Oil for the pressure gauge leaves the jack sideways and has to turn upward. Design the corner piece.

Datum: the jack's axis and the underside of its base. The port is an Rc1/4 taper thread, horizontal, 21 up, with its mouth about 58 out from the axis. The gauge stands on an upright steel tube, 13.16 outside and 5.5 bore, 112 out, with its foot at a height of 24. The tube must be fixed for good and end up vertical once everything is tight. A steel plate lies level with the base's underside, so nothing may go lower than that. Pressure is 693 bar, 748 at relief. The outside gets damp and knocks. One per press at 1,500 presses a year.

Pressure tries to push the tube out: 69.3 MPa on a 13.2 mm circle is 9.5 kN. I weld it in, so the material is S355. A fillet of 3 has about 88 mm² of throat, which gives 108 MPa.

The body is 22 mm square bar. Its flat top gives the weld a seat, since 13.2 plus two fillets needs 19.2, and the flats take a spanner. It stays 10 above the plate.

One end is turned to an R1/4 taper, 8.7 long. A taper seals with sealant at any angle, so the fitter can stop with the tube upright.

Two drillings make the way: 6 mm along the bar, and 13.2 from above. The second is full width for 8 mm, and the tube's foot stands on the shoulder left by the drill point. The piece is zinc-plated with the tube in it, then painted.

CAD program (FreeCAD, mm):

```python
"""Elbow. Z counts outward from the jack's axis; +X is up, counted from the port's axis, 21 above the base's underside. The tube's seat looks along +X."""

from math import radians, tan
import FreeCAD as App
import Part
from FreeCAD import Vector

POINT = tan(radians(31))  # a drill point's length over its radius
G14 = 13.157
R14_GAUGE = 5
R14_L = 8.7
R14_TAPER = 16
GAUGE_X = 112
ELBOW = 22
ELBOW_NOSE = 51
ELBOW_SHOULDER = 67
ELBOW_END = 126
ELBOW_WAY = 6
ELBOW_SEAT = 13.2
ELBOW_DRILL = 12
R14_TIP = G14 - R14_GAUGE / R14_TAPER
R14_D = R14_TIP + R14_L / R14_TAPER


def drilling(at, along, d, tip):
    """The room that a twist drill leaves when its tip has gone so deep."""
    point = d / 2 * POINT
    bore = Part.makeCylinder(d / 2, tip - point, at, along)
    return bore.fuse(Part.makeCone(d / 2, 0, point, at + along * (tip - point), along))


Z = Vector(0, 0, 1)
r_lead = R14_TIP / 2 + 1 / R14_TAPER / 2

nose = Part.makeCone(R14_TIP / 2 - 1, r_lead, 1, Vector(0, 0, ELBOW_NOSE), Z).multiFuse([
    Part.makeCone(r_lead, R14_D / 2, R14_L - 1, Vector(0, 0, ELBOW_NOSE + 1), Z),
    Part.makeCylinder(
        R14_D / 2,
        ELBOW_SHOULDER - ELBOW_NOSE - R14_L,
        Vector(0, 0, ELBOW_NOSE + R14_L),
        Z,
    ),
])

elbow = Part.makeBox(
    ELBOW,
    ELBOW,
    ELBOW_END - ELBOW_SHOULDER,
    Vector(-ELBOW / 2, -ELBOW / 2, ELBOW_SHOULDER),
)
elbow = elbow.fuse(nose)
elbow = elbow.cut(drilling(Vector(0, 0, ELBOW_NOSE), Z, ELBOW_WAY, GAUGE_X - ELBOW_NOSE))
elbow = elbow.cut(drilling(Vector(ELBOW / 2, 0, GAUGE_X), Vector(-1, 0, 0), ELBOW_SEAT, ELBOW_DRILL))

result = elbow.removeSplitter()
Part.show(result)
```
